Datum: axis of the armature's screw, on the inner face of the rail's inner leg.
- Anchors a magnetic lock's armature inside the top rail of a hollow door leaf.
- The rail is a 1.2 mm steel channel, open downward, with 45.3 mm between its legs. The legs end 14.3 mm below the axis; the web is 29.5 mm above it. Under the rail, the window's spacer begins 21 mm below the axis.
- One M6 screw pulls at right angles to the inner leg with up to 1,800 N. Both legs must share this, as the leaf's skins are only 1.0 mm.
- Two 4 mm guide pins, 40 mm to each side of the screw, reach 3.5 mm past the datum face.
- Closed, dry space.
- 800 a year.

A flat tapped plate would load only the inner leg. An angle reaches both: one leg, 36 mm wide, lies on the inner leg, and its foot spans the full 45.3 mm to the outer one, where it is welded.

The foot's middle is 15 mm from the screw, so 1,800 N bends the angle with 27 N m. The pull of a single screw spreads at about 45 degrees, so only some 36 mm of the 120 mm length carries it there, and 6 mm steel sees about 125 MPa, against a yield point of 235 MPa. The same 6 mm gives the M6 thread one diameter of engagement.

Two 4.5 mm holes let the guide pins move, so the armature can settle flat on its magnet. The blank is laser-cut from S235 and folded to an 8 mm inside radius. The holes are drilled and the thread tapped afterwards.

The model, in CadQuery:

```python
"""Armature backing. Its tapped leg lies on the top rail's inner leg; its foot spans the rail and is welded to the outer one."""

import cadquery as cq

SHEET = 1.0
CLEAR = {3: 3.4, 4: 4.5, 5: 5.5, 6: 6.6, 8: 9, 10: 12}  # clearance holes

LEAF_T = 50
CORE_T = LEAF_T - 2 * SHEET
STILE_T = 1.2
BOND_LINE = 0.3  # for coats and adhesive between the leaf's frame and its two skins, both faces together
FRAME_T = CORE_T - BOND_LINE  # the press closes the skins on it, as their folds don't meet
BACKING_W = 36
ARMATURE_BACKING_T = 6
ARMATURE_BACKING_L, ARMATURE_BACKING_BEND = 120, 8  # an angle, so that both faces of the leaf take the lock's pull
GUIDE_PINS = [(-80 / 2, 0), (80 / 2, 0)]

edge, span = BACKING_W / 2, FRAME_T - 2 * STILE_T
inner = -edge + ARMATURE_BACKING_T

angle = (
    cq.Workplane("YZ")
    .polyline([
        (-edge, span),
        (-edge, 0),
        (edge, 0),
        (edge, ARMATURE_BACKING_T),
        (inner, ARMATURE_BACKING_T),
        (inner, span),
    ])
    .close()
    .extrude(ARMATURE_BACKING_L / 2, both=True)
    .edges(cq.selectors.NearestToPointSelector((0, inner, ARMATURE_BACKING_T)))
    .fillet(ARMATURE_BACKING_BEND)
    .edges(cq.selectors.NearestToPointSelector((0, -edge, 0)))
    .fillet(ARMATURE_BACKING_BEND + ARMATURE_BACKING_T)
)
angle = (
    angle.faces("<Z")
    .workplane(origin=(0, 0, 0))
    .hole(6)
    .pushPoints(GUIDE_PINS)
    .hole(CLEAR[4])
)

result = angle
```
